Hold the front bearing of a motor in its housing. The shaft can push the bearing out of its seat, toward you, with 980 N.

Datum: the free face of the bearing's outer ring, and the shaft axis.

- The outer ring is 80 mm in diameter. Touch it only outside 73 mm; further in are the seal and the turning ring.
- The housing's end face lies 0.3 mm below the datum.
- M5 screws come through the housing in eight 5.5 mm holes, on a 90 mm circle, 45° apart. Nobody can reach their ends with a tool.
- The rotor turns 7 mm from the datum, and windings begin 58 mm from the axis.

Surroundings: dry, up to 97 °C. Quantity: 5,000 a year.

The screw ends are out of reach, so the part has to be its own nut: one flat ring with eight M5 threads. That is simpler than eight loose nuts, and it spreads the 980 N round the whole bearing, about 123 N a screw.

I blank it from 5 mm S355 strip, then drill, tap and zinc plate it. The thickness gives each thread about the length of a standard M5 nut and leaves 2 mm to the rotor.

The bore is 73 mm, the limit for touching the outer ring. The outside is 105 mm, which leaves 5 mm of steel beyond each thread and stays clear of the windings.

The face is plain. The bearing stands 0.3 mm proud of the housing, so the ring presses on the bearing first and needs no step.

The model, in CadQuery:

```python
"""Bearing retainer."""

import cadquery as cq

CAP_SCREW_PCD = 90
FRONT_SHOULDER_D = 73
RETAINER_D, RETAINER_T, RETAINER_SCREWS = 105, 5, 8

result = (
    cq.Workplane("XY")
    .circle(RETAINER_D / 2)
    .circle(FRONT_SHOULDER_D / 2)
    .extrude(RETAINER_T)
    .faces(">Z")
    .workplane(origin=(0, 0, RETAINER_T))
    .polarArray(CAP_SCREW_PCD / 2, 0, 360, RETAINER_SCREWS)
    .hole(2 * 2.5)  # M5
)
```
